This block carries one end of a lifting door on a cargo box. Datum: the hinge axis, on the bulkhead's face; U outboard, V up.

- Bulkhead: 3 mm sheet, with M5 × 12 screws through it at U 25, V −20 and −46.
- Door rib: 4 mm thick, its near face 26 mm from the bulkhead. It turns 80° on an 8 mm shoulder screw with M6 thread at the axis. A second such screw, 40 mm from the axis and 18° below level, stops it.
- The door's rolled edge surrounds the axis at an inner radius of 8 mm.
- A rain gutter passes below, out to U 14 and up to V −16.
- A seal on the bulkhead's edge reaches down to V −4 from U 24 outward.

A push on one corner of the open door can put 1.4 kN on the hinge screw, 1.3 kN on the stop screw and 51 N m on the block. Rain reaches it. Fifty a year.

The neighbours leave a crooked path: inside the rolled edge, over the gutter, under the seal and down to the screws. A block milled from 6061 can follow it in one outline, and at 50 a year it needs no tool of its own.

Round the axis is an eye 14 mm high, its corners rounded so that the door's rolled edge, 8 mm inside, turns freely round it. A neck leads outboard above the gutter. The body starts at U 18, 4 mm beyond the gutter's edge, and its top stays at V −5.4 under the seal.

The block is 24 mm thick, which leaves 2 mm to the rib for a bush flange and play. Both shoulder screws go into M6 threads 14 mm deep from the rib's side. The bulkhead screws enter from the other side, and 9 mm of each is in thread. They lie 26 mm apart, so 51 N m puts 2 kN on each. Their grip does not hold that: even at its yield, 6.4 kN, a stainless M5 screw (A2-70) grips with only 1.3 kN at a friction of 0.2. The block then shifts by the play in the bulkhead's 5.5 mm holes. From the middle of the holes it turns by 1.1°, which moves the hinge axis by 0.8 mm, before the screws bear on the sheet. There the upper one holds: 2 kN on 5 × 3 mm is 130 N/mm², and the sheet, 5052-H32, yields at about 190. The lower one lies about 10 mm above the weld of a drip tray, whose heat softens the sheet to about 90, so its hole may stretch and let the block turn further. How far it turns under 51 N m, and how the door shuts after such a shift, is to be tested.

The part in build123d (millimetres):

```python
"""Lock hinge."""

from math import cos, radians, sin, tan
from build123d import *

PITCH = {3: 0.5, 4: 0.7, 5: 0.8, 6: 1, 8: 1.25}
HINGE_W = 14
HINGE_T = 24
HINGE_TAPS = (14, 12)
HINGE_SCREWS = [(25, -46), (25, -20)]  # outboard of the hinge and below it
STOP_ARM = 40
STOP_ANGLE = -18


def outline(plane, points):
    """A sketch of one polygon; a third number rounds that corner."""
    with BuildSketch(plane) as sketch:
        with BuildLine():
            Polyline([p[:2] for p in points], close=True)
        make_face()
        for x, y, r in (p for p in points if len(p) > 2 and p[2]):
            fillet(sketch.vertices().sort_by_distance((x, y, 0))[0], r)
    return sketch.sketch


def slab(plane, points, thickness, mode=Mode.ADD):
    """Extrudes an outline along the plane's normal."""
    extrude(outline(plane, points), amount=thickness, dir=plane.z_dir, mode=mode)


def tapped(plane, places, d, depth):
    """Blind threads along the plane's normal, each with its tap drill three pitches deeper."""
    core, floor = (d - PITCH[d]) / 2, depth + 3 * PITCH[d]
    section = outline(Plane.XZ, [(0, 0), (d / 2, 0), (d / 2, depth), (core, depth), (core, floor), (0, floor + core * tan(radians(20)))])
    for x, y in places:
        at = plane.location * Pos(x, y)
        revolve(at * section, Axis(at.position, plane.z_dir), mode=Mode.SUBTRACT)


def stop_place(turn=0):
    """The stop pin from the hinge, outboard and up, as a door that is open so far sees it."""
    return STOP_ARM * cos(radians(STOP_ANGLE - turn)), STOP_ARM * sin(radians(STOP_ANGLE - turn))


def hinge_corners(hand):
    """An eye inside the leaf's roll, a neck over the gutter, and a body under the door's seal."""
    r, (u, v), (x, low) = HINGE_W / 2, stop_place(), HINGE_SCREWS[0]
    points = [(r + 2, r, r - 1), (-r, r, r - 1), (-r, -r, r - 1), (x - r, -r, 10), (x - r, low - r, r - 1), (x + r, low - r, r), (u + r, v - r, r), (u + r, v + r, r - 1), (x - 3, v + r, 5)]
    return [(hand * x, y, corner) for x, y, corner in points]


def hinge_taps(hand):
    """The threads for hinge pin and stop pin, and those for the screws."""
    return [[(hand * u, v) for u, v in places] for places in ([(0, 0), stop_place()], HINGE_SCREWS)]


hand = 1

pins, screws = hinge_taps(hand)
with BuildPart() as block:
    slab(Plane.XY, hinge_corners(hand), HINGE_T)
    tapped(Plane.XY.offset(HINGE_T).reverse(), [(u, -v) for u, v in pins], 6, HINGE_TAPS[0])
    tapped(Plane.XY, screws, 5, HINGE_TAPS[1])

result = block.part
```
